- Stands a thin mast upright on a drone's deck. The mast carries a satellite receiver with a compass, which must keep pointing to the nose.
- Datum: the mast's axis on the deck's top face.
- Mast: carbon tube, 5 mm outside and 3 mm inside, with its lower end 5 mm above the deck. A flat, 2.2 mm from the axis and 6 mm long, is ground on that end.
- Deck: 3 mm laminate with three 3.4 mm holes on a 20 mm circle, and a slot in the middle for a 2.4 mm lead that runs up the mast.
- Nearest neighbour: a plate edge 17 mm from the axis.
- Load: about 50 g at 160 mm height, 3 N sideways in a hard landing, and knocks by hand.
- Quantity: 60 a year. Outdoors.

The calculated load is small, 3 N × 0.16 m = 0.5 N m. Knocks and a compass that may not turn decide the shape.

The foot is turned from 6061-T6 bar. Its base is 30 mm across, which keeps 2 mm from the nearest plate edge, and 10 mm thick, so that three M3 threads, 6 mm deep, end inside it. Above, it tapers to an 8 mm neck and is 50 mm high in all. The mast is thus held over 45 mm and does not leave the metal at a sharp step in stiffness.

The bore is 5.15 mm for a glue line. It stops 5 mm above the deck as a seat, and a 3 mm hole goes on down for the lead. An M3 set screw at 7.5 mm height presses on the mast's flat. It sets the compass's direction while the glue cures and holds it afterwards.

That fixes the mast to the foot, but not the foot to the nose: with all three deck screws 10 mm from the axis and 120° apart, the foot would also go on turned by 120° or 240°, and the compass with it. The thread at 90° to the set screw therefore stands 8 mm from the axis. It is 15.6 mm from each of the other two, which are 17.3 mm apart; the deck's holes give only 0.4 mm of play between two screws, so all three go in one way only. The deck's designer is asked to move the hole for this thread likewise, from 10 to 8 mm from the axis.

CAD program (CadQuery, mm):

```python
"""Mast foot."""

import math
import cadquery as cq

PITCH = {2.5: 0.45, 3: 0.5, 4: 0.7, 5: 0.8, 6: 1}
BOND = 0.15
LEAD_IN = 0.5
FOOT_D, FOOT_BASE, FOOT_CONE, FOOT_NECK_D, FOOT_H, FOOT_PCD, FOOT_THREAD = 30, 10, 40, 8, 50, 20, 6
MAST_D = 5
MAST_BORE = 3
MAST_SEAT = 5
FOOT_SET_Z = 7.5
FOOT_KEY_Y = 8


def turned(x, y, angle):
    a = math.radians(angle)
    return x * math.cos(a) - y * math.sin(a), x * math.sin(a) + y * math.cos(a)


def circle_of(pcd, count, start=0):
    return [turned(pcd / 2, 0, start + 360 / count * k) for k in range(count)]


def blind_thread(m, depth, at):
    """A tapped hole up from z = 0, and its core hole three pitches deeper."""
    thread = cq.Workplane("XY").pushPoints(at).circle(m / 2).extrude(depth)
    core = cq.Workplane("XY").pushPoints(at).circle((m - PITCH[m]) / 2).extrude(depth + 3 * PITCH[m])
    return thread.union(core)


def spin(points):
    """Revolves a half section of (radius, z) about z."""
    return cq.Workplane("XZ").polyline(points).close().revolve(360, (0, 0), (0, 1))


FOOT_SCREWS = [(0, FOOT_KEY_Y), *circle_of(FOOT_PCD, 3, 90)[1:]]  # the first is nearer the axis, so that the foot fits the deck one way only

neck = FOOT_NECK_D / 2
foot = (
    spin([(MAST_BORE / 2, 0), (FOOT_D / 2, 0), (FOOT_D / 2, FOOT_BASE), (neck, FOOT_CONE), (neck, FOOT_H - LEAD_IN), (neck - LEAD_IN, FOOT_H), (MAST_BORE / 2, FOOT_H)])
    .cut(cq.Workplane("XY").workplane(offset=MAST_SEAT).circle((MAST_D + BOND) / 2).extrude(FOOT_H - MAST_SEAT))
    .cut(cq.Workplane("YZ").center(0, FOOT_SET_Z).circle(3 / 2).extrude(FOOT_D))
    .cut(blind_thread(3, FOOT_THREAD, FOOT_SCREWS))
)

result = foot
```
